- Fixed axle for a chain sheave in a lift mast. Two sit under chain sheaves; the third carries a light cable pulley in the same kind of mount.
- Datum: the middle between two lugs. Each lug is 10 thick with a reamed 25 hole, and their outer faces stand 52 apart.
- The sheave turns on a dry bush, bore 25, 25 long, centred between the lugs.
- Worst load: 21 kN across the middle, when the relief valve opens with the forks held fast.
- The sheave turns slowly back and forth with each lift.
- For service the pin has to come out sideways, on whichever side there is room.
- 600 a year for 200 trucks.

At 21 kN each lug takes 10.5 kN. With the load spread over the 25 mm bush, the bending moment is 10.5 kN x (21 - 6.25) mm = 155 N·m. On a 24.96 pin that is 101 MPa, easy for C45. The bush sees 21,000 / (25 x 25) = 34 MPa.

The pin is plain and headless, 61 long, turned from bar and parted off, then faced at the other end. A head would need thicker bar and would fix the side from which it comes out. Instead each end has a groove, 23.9 x 1.3, for a standard circlip.

The grooves start 26.2 from the middle and are 0.1 wider than the 1.2 clips, so the clips leave 0.6 mm of play over the lugs. The diameter is 0.04 under the holes, so the pin slides in by hand, and a chamfer of 0.8 leads it.

The part in CadQuery (millimetres):

```python
"""Sheave pin."""

import cadquery as cq

SHEAVE_W = 30
SHEAVE_LUG_T = 10
SHEAVE_GRIP = SHEAVE_W + 2 * SHEAVE_LUG_T + 2


def clip_groove(d, root, z, width):
    # The ring runs well outside the pin for a clean cut
    return cq.Workplane("XY", origin=(0, 0, z)).circle(d).circle(root / 2).extrude(width)


def make_sheave_pin():
    pin = (
        cq.Workplane("XY")
        .circle(24.96 / 2)
        .extrude(SHEAVE_GRIP / 2 + 4.5, both=True)
        .faces("<Z or >Z")
        .edges()
        .chamfer(0.8)
    )
    groove = clip_groove(24.96, 23.9, SHEAVE_GRIP / 2 + 0.2, 1.3)
    return pin.cut(groove).cut(groove.mirror("XY"))


result = make_sheave_pin()
```
